A plastic clamp collar is closed by a shoulder screw, and this part is what the screw threads into, in the far ear of the collar. Taking the point where the screw's 5 mm shoulder ends as datum, the M4 x 0.7 thread runs from 2 to 8 mm beyond it; the shoulder must stop hard on this part at 2 N m, while springs under the head pull it against the ear with a lasting 180 N, round a 5.5 mm hole. The ear has room for 20 mm along the collar's axis and 11 mm across, the part may reach 7 mm beyond the datum, it must not turn, and 40 are needed a year.

The plastic creeps, so the 180 N should be spread. A plate of 14 x 9 mm leaves about 99 mm² of bearing round the hole, or 1.8 MPa. Its oblong shape also keeps it from turning in a pocket, and the 2 mm corners avoid sharp notches in the plastic.

The screw's first 2 mm past the shoulder has no thread, so 6 mm of thickness gives 4 mm of engagement, one thread diameter.

It is cut by laser from stainless plate, then drilled and tapped. Both faces are alike, so it can't go in the wrong way.

The shoulder lands on a ring only 0.5 mm wide, 7 mm² in all, so the thread's mouth is deburred and not countersunk. At 2 N m the screw pulls roughly 2 / (0.2 x 0.004) = 2,500 N, some 350 MPa on that ring. The seat may bed in slightly, which a first batch should show.

CAD program (CadQuery, mm):

```python
"""Clamp nut. A tapped plate that spreads the screw's pull over the ear, and gives its shoulder a flat seat on either face."""

import cadquery as cq

SCREW_M = 4
NUT_L, NUT_W, NUT_H, NUT_R = 14, 9, 6, 2

result = (
    cq.Workplane("XY")
    .rect(NUT_L, NUT_W)
    .extrude(NUT_H)
    .edges("|Z")
    .fillet(NUT_R)
    .faces(">Z")
    .workplane(origin=(0, 0, NUT_H))
    .hole(SCREW_M)
)
```
